Inside each hollow fork of a pallet truck, a 3 mm sensor cable runs from the tip to the carriage. The fork comes down over a fixed leg, which would crush a loose cable. This part guards it.

Distances run from the fork side of the carriage plate towards the tip, and sideways from the fork's centre line.

- The sensor sits at 1,100 mm. The plate is 20 mm thick and open inside the fork.
- The fork is 82 mm to each inner wall.
- From 968 to 560 mm the leg has a lid up to 73 mm either side, whose top comes within 3 mm of the fork's roof.
- Elsewhere the leg stays 9 mm below the roof.
- From 380 mm to the plate, stiffeners fill the space beyond 70 mm.
- 300 a year.

Nothing useful fits in the 3 mm above the lid, so the cable has to pass beside it, in the 9 mm between lid and wall. Nearer the plate, stiffeners block that corner and the way must move inward.

A 6 mm steel tube with 1 mm walls does both. Its 4 mm bore takes the 3 mm cable. It starts at 1,000 mm, 79 mm off centre, touching the fork's wall and roof and clearing the lid by 3 mm. At 540 mm, past the lid, it jogs inward at 30° to 35 mm off centre, and it is there by 459 mm, well before the stiffeners. Over the leg it leaves 3 mm of the 9 mm.

Both bends have an 18 mm radius and lie in one plane, so one tube serves either fork, turned over. It ends 4 mm beyond the plate and is tacked to the fork's roof.

The model, in CadQuery:

```python
"""Lead conduit. For the photocell's lead: in the fork's corner beside the leg's lid, then over the leg.

The carriage plate's fork side is at x = -150 and the tip lies towards -x; y = 0 is the fork's centre line, z = 0 the tube's axis."""

import math
import cadquery as cq

FORK_W = 180
FORK_T = 8
FORK_INSIDE = FORK_W / 2 - FORK_T
CONDUIT_D, CONDUIT_WALL, CONDUIT_R, CONDUIT_X, CONDUIT_JOG, CONDUIT_LANE = 6, 1, 18, (-1150, -690, -126), 30, 35


def sin(a):
    return math.sin(math.radians(a))


def cos(a):
    return math.cos(math.radians(a))


def tan(a):
    return sin(a) / cos(a)


CONDUIT_CORNER = FORK_INSIDE - CONDUIT_D / 2
CONDUIT = [(CONDUIT_X[0], CONDUIT_CORNER), (CONDUIT_X[1], CONDUIT_CORNER), (CONDUIT_X[1] + (CONDUIT_CORNER - CONDUIT_LANE) / tan(CONDUIT_JOG), CONDUIT_LANE), (CONDUIT_X[2], CONDUIT_LANE)]

# each bend starts and ends this far from its corner
BEND = CONDUIT_R * tan(CONDUIT_JOG / 2)
BEND_X, BEND_Y = BEND * cos(CONDUIT_JOG), BEND * sin(CONDUIT_JOG)
(x1, y1), (x2, y2) = CONDUIT[1:3]

path = (
    cq.Workplane("XY")
    .moveTo(*CONDUIT[0])
    .lineTo(x1 - BEND, y1)
    .tangentArcPoint((x1 + BEND_X, y1 - BEND_Y), relative=False)
    .lineTo(x2 - BEND_X, y2 + BEND_Y)
    .tangentArcPoint((x2 + BEND, y2), relative=False)
    .lineTo(*CONDUIT[3])
    .wire()
)

result = (
    cq.Workplane("YZ", origin=(*CONDUIT[0], 0))
    .circle(CONDUIT_D / 2)
    .circle(CONDUIT_D / 2 - CONDUIT_WALL)
    .sweep(path)
)
```
